- Outer side wall of the compartment behind a vehicle's left rear wheel. The structure round it is of welded steel.
- All distances run back from the rear axle and up from the ground.
- The cabinet ahead ends at 170. The compartment's floor plate is 12 thick, with its top at 620, and starts at 340. The rear wall's outer face is at 1,310 and the roof's underside at 2,214.
- The wheel is 710 across and 330 wide. It steers 35 degrees each way about an upright axis through its middle, and mustn't touch the wall.
- A drain pump, 280 x 290 and 420 high, stands on the floor, centred at 760. It and its hoses must be reached and taken out through this wall.
- The wall bears no load but its share of the compartment and knocks.
- Salt spray; 12 a year.

The wall encloses rather than carries, so it is one flat sheet of 3 mm S235, laser-cut, welded along its edges and painted.

Its lower edge follows the wheel. Over the tyre it stays 800 high, 90 clear of the top. Behind the tyre it slopes down, from 300 to 340 behind the axle, and reaches the floor plate's underside at 608. At that height the steered tyre sweeps back to about 298, so some 40 mm remains.

For the pump I cut one large opening. It runs from 200 to 1,280 back and up to 1,172, with its front lower corner cut nearly parallel to the wheel's slope. Behind that slope its sill lies at 630, 10 above the floor, so the pump is lifted very little on its way out. A border of 30 stays in front and behind, where the sheet is welded to its neighbours. The sheet above the opening is left whole. The opening's corners are rounded.

CAD program (CadQuery, mm):

```python
"""Left tail side. x runs back from the vehicle's front wall, so the rear axle is at x = 3720; y runs up from the ground, and z inward from the wall's outer face."""

import cadquery as cq

HOUSING_Z = 800
SKIN = 3
CABINET_Y = (2575, 3295)  # left, right
CABINET_L = 1315
TAIL_Y = 5030
TAIL_FLOOR = 620
TAIL_FLOOR_T = 12
TAIL_TOP = 2214
TAIL_WELL = 4060
TAIL_HATCH = 1172


def outline(*corners):
    """A polygon, SKIN thick; a third number rounds that corner."""
    shape = cq.Workplane("XY").polyline([tuple(c[:2]) for c in corners]).close().extrude(SKIN)
    for x, y, *radius in corners:
        if radius:
            shape = shape.edges(cq.selectors.NearestToPointSelector((x, y, SKIN / 2))).fillet(radius[0])
    return shape


TAIL_STARTS = [y + CABINET_L for y in CABINET_Y]

start, foot = TAIL_STARTS[0], TAIL_FLOOR - TAIL_FLOOR_T
wall = outline((start, TAIL_TOP), (start, HOUSING_Z), (TAIL_WELL - 40, HOUSING_Z, 20), (TAIL_WELL, foot), (TAIL_Y, foot), (TAIL_Y, TAIL_TOP))
wall = wall.cut(
    outline((start + 30, TAIL_HATCH, 8), (start + 30, HOUSING_Z + 30, 8), (TAIL_WELL - 15, HOUSING_Z + 30, 30), (TAIL_WELL + 25, TAIL_FLOOR + 10, 8), (TAIL_Y - 30, TAIL_FLOOR + 10, 8),
            (TAIL_Y - 30, TAIL_HATCH, 8))
)

result = wall
```
